This piece joins a drone's 50 mm carbon arm tube to its folding hinge. Datum: on the tube axis abreast of the hinge pin; X outward, Y toward the folding side, Z along the pin.

- Pin: 14 mm, at Y 27, in bushes of 16 mm outside diameter. The fork's cheeks are 48 mm apart, 62 mm over all, and reach X 26. A 2 mm friction washer and a 1 mm bush flange share the gap.
- Lock: a 30 mm wide hook pulls inward on a 12 mm roller, on an 8 mm pin at X 39, Y -41.
- Open stop: a hard face at X -14.5, Y -22, to be met adjustably.
- Folded stop, at 120°: a face on each cheek, from X -26, Y 42.6 to X -17.3, Y 47.6.
- A 16 mm wide catch strip lies at Y -28.5, held by M3 screws at X 58 and 72.
- Leads and hose come through a 30 mm bore on the axis.

The rotor lifts 420 N at X 729; the lock then pulls 1.5 kN. Outdoors, with chemicals. 1,600 a year.

Hinge, lock and tube seat must be true to each other under a 306 N m moment, so I make them one piece, milled from 7075-T6 and anodised.

The knuckle is 44 mm high, which leaves room for washer and flange between the cheeks. Its 34 mm bore passes the leads and stays 2 mm clear of the bush hole. An M6 thread at Y -22 takes a stop screw.

Outside the cheeks, from X 26.5 to 46, a collar 62 mm high lands on their stop faces when folded. Two ears, 9.8 mm thick and 30.4 mm apart, hold the roller's pin on both sides of the hook.

The tube is glued 49 mm deep in a 50.2 mm seat, for a 0.1 mm glue line, and an M5 screw secures it. The sleeve is 57 mm outside. Where it leaves the collar, 420 N x 0.683 m = 287 N m over 7,240 mm³ gives 40 MPa, even without the tube's help. A flat pad along it takes the catch strip.

The part in build123d (millimetres):

```python
"""Arm socket."""

import math
from collections import namedtuple
from build123d import *

TAP_PITCH = {3: 0.5, 4: 0.7, 5: 0.8, 6: 1.0, 8: 1.25}
LEAD_IN = 0.5
PIN_B = 27
KNUCKLE_H, KNUCKLE_R, KNUCKLE_OUT_B, KNUCKLE_BORE = 44, 14, -27, 34
STOP_B = -22
STOP_SCREW_D = 6
STOP_SCREW_L = 12
FORK_FRONT = 26
FORK_H = 62
WAY_CHAMFER = 1
BUSH_D = 16
COLLAR_A, COLLAR_END, COLLAR_B, COLLAR_CHAMFER = FORK_FRONT + 0.5, 46, (-31, 45), 5
SLEEVE_D, SLEEVE_END, SEAT_A, BOND_LINE = 57, 79, 30, 0.1
EAR_B, EAR_H = -49, 50
LOCK_B = -41
ROLLER_A = 39
ROLLER_PIN_D = 8
DOWEL_PRESS = 0.03
LEVER_W = 30
LEVER_SLOT = LEVER_W + 0.4
PAD_B, PAD_W, PAD_SCREWS = -SLEEVE_D / 2, 16, (58, 72)
TUBE_SCREW_A = 38
TUBE_D = 50
TUBE_R = TUBE_D / 2
X, Y, Z = Vector(1, 0, 0), Vector(0, 1, 0), Vector(0, 0, 1)
Drilled = namedtuple("Drilled", "at along d depth kind blind sink", defaults=("drill", False, 0))


def sin(degrees):
    return math.sin(math.radians(degrees))


def cos(degrees):
    return math.cos(math.radians(degrees))


def tan(degrees):
    return math.tan(math.radians(degrees))


def drill_depth(hole):
    """How deep the drill's full diameter goes: three pitches past a blind thread."""
    return hole.depth + (3 * TAP_PITCH[hole.d] if hole.kind == "tap" and hole.blind else 0)


def drill(holes):
    """Cuts these holes in the part that is being built."""
    for hole in holes:
        core = (hole.d - TAP_PITCH[hole.d] if hole.kind == "tap" else hole.d) / 2
        mouth = [(hole.sink / 2, 0), (hole.d / 2, (hole.sink - hole.d) / 2)] if hole.sink else [(hole.d / 2, 0)]
        points = [(0, 0), *mouth, (hole.d / 2, hole.depth)]
        if hole.blind and hole.kind == "tap":
            points += [(core, hole.depth), (core, drill_depth(hole))]
        points.append((0, drill_depth(hole) + core * tan(20) * hole.blind))
        cutter = Solid.revolve(Face(Wire.make_polygon([(r, 0, z) for r, z in points])), 360, Axis.Z)
        add(cutter.moved(Location(Plane(hole.at, z_dir=hole.along))), mode=Mode.SUBTRACT)


SOCKET_HOLES = [
    Drilled((0, PIN_B, KNUCKLE_H / 2), -Z, BUSH_D, KNUCKLE_H, "ream", sink=BUSH_D + 2 * LEAD_IN),
    Drilled((ROLLER_A, LOCK_B, EAR_H / 2), -Z, ROLLER_PIN_D - DOWEL_PRESS, EAR_H, "ream", sink=ROLLER_PIN_D + 2 * LEAD_IN),
    Drilled((-KNUCKLE_R, STOP_B, 0), X, STOP_SCREW_D, STOP_SCREW_L + 2, "tap", True),
    *(Drilled((a, PAD_B, 0), Y, 3, 5, "tap") for a in PAD_SCREWS),
    Drilled((TUBE_SCREW_A, COLLAR_B[1], 0), -Y, 5, COLLAR_B[1] - TUBE_R + 1, "tap")]

low, high = COLLAR_B
h, c = FORK_H / 2, COLLAR_CHAMFER
half = [(high, h - c), (high - c, h), (low + 6, h), (low, EAR_H / 2), (EAR_B, EAR_H / 2), (EAR_B, LEVER_SLOT / 2), (low, LEVER_SLOT / 2)]
with BuildPart() as part:
    with BuildSketch() as knuckle:
        with Locations((-KNUCKLE_R, KNUCKLE_OUT_B)):
            Rectangle(COLLAR_A + KNUCKLE_R, PIN_B + KNUCKLE_R - KNUCKLE_OUT_B, align=Align.MIN)
        fillet(knuckle.vertices().group_by(Axis.X)[0].sort_by(Axis.Y)[-1], KNUCKLE_R)
    extrude(amount=KNUCKLE_H / 2, both=True)
    with BuildSketch(Plane.YZ.offset(COLLAR_A)) as collar:
        Polygon(*half, *((b, -z) for b, z in reversed(half)), align=None)
        fillet([v for v in collar.vertices() if abs(v.X - low) < 0.01 and abs(v.Y) > LEVER_SLOT / 2 + 1], 8.5)
    extrude(amount=COLLAR_END - COLLAR_A)
    with BuildSketch(Plane.YZ.offset(COLLAR_END)):
        Circle(SLEEVE_D / 2)
        flank = 2 * math.degrees(math.atan(PAD_W / SLEEVE_D))
        half_pad = [(PAD_B, PAD_W / 2), (PAD_B * cos(flank), -PAD_B * sin(flank))]
        Polygon(*((b, -z) for b, z in half_pad), (0, 0), *reversed(half_pad), align=None)
    extrude(amount=SLEEVE_END - COLLAR_END)
    seat = TUBE_D + 2 * BOND_LINE
    drill([Drilled((SLEEVE_END, 0, 0), -X, seat, SLEEVE_END - SEAT_A, sink=seat + 2 * LEAD_IN)])
    drill([Drilled((-KNUCKLE_R, 0, 0), X, KNUCKLE_BORE, KNUCKLE_R + SEAT_A, sink=KNUCKLE_BORE + 2 * WAY_CHAMFER), *SOCKET_HOLES])

result = part.part
```
